Between the monitoring board of a lithium pack and the bare copper links beneath it there must be something that can't be worn through. Up to 25 V stands between the links, and the board's solder points face them.

The board is 34 by 30 mm; take its centre as the datum. It sits over plastic pads, 10 mm square, at x = 0 and ±22.6 and y = ±11.3. The pads' tops are 0.8 mm above the links. This part is glued to the pads, and the board to this part. Sense wires go down through the pack at x = ±22.6. Above the pads, 5.6 mm remain for this part, the board with its components, and air. The board weighs 4 g, so load is trivial, but the pack vibrates in flight and may reach 60 °C. 300 a year.

Solder points and vibration ask for a tough film, not paper or tape. Polycarbonate insulates and stays firm at 60 °C.

At 0.3 mm it takes little of the 5.6 mm of height and still bridges the gaps between the pads without sagging onto the links, 0.8 mm below. It is 38 by 34 mm, so it stands 2 mm past the board on every side, and a stray solder point or a board stuck on slightly askew still has film under it.

The two middle pads carry it fully, and the outer four catch its edges by 1.4 mm. Its ends, at x = ±19, leave the sense wires free at ±22.6. Corners are rounded to 2 mm so they don't nick a wire. A steel-rule die or a knife plotter cuts it from sheet; a laser would char the polycarbonate's edges and leave soot on an insulator.

The model, in build123d:

```python
"""Board barrier. Lies on the holder's pads, between the protection board and the links."""

from build123d import *

END_SHEET_T = 0.3


def rectangle(x, y):
    return [(x[0], y[0]), (x[1], y[0]), (x[1], y[1]), (x[0], y[1])]


def centred(size, about=0):
    return about - size / 2, about + size / 2


def prism(outline, z0, z1, radius=0, plane=Plane.XY, mode=Mode.ADD):
    with BuildSketch(plane.offset(z0)) as section:
        Polygon(*outline, align=None)
        if radius:
            fillet(section.vertices(), radius)
    extrude(section.sketch, z1 - z0, dir=plane.z_dir, mode=mode)


def block(x, y, z, radius=0, plane=Plane.XY, mode=Mode.ADD):
    prism(rectangle(x, y), *z, radius, plane, mode)


PROTECTION_SIZE = (34, 30)
BARRIER_RIM = 2

with BuildPart() as barrier:
    block(*[centred(size + 2 * BARRIER_RIM) for size in PROTECTION_SIZE], (0, END_SHEET_T), 2)

result = barrier.part
```
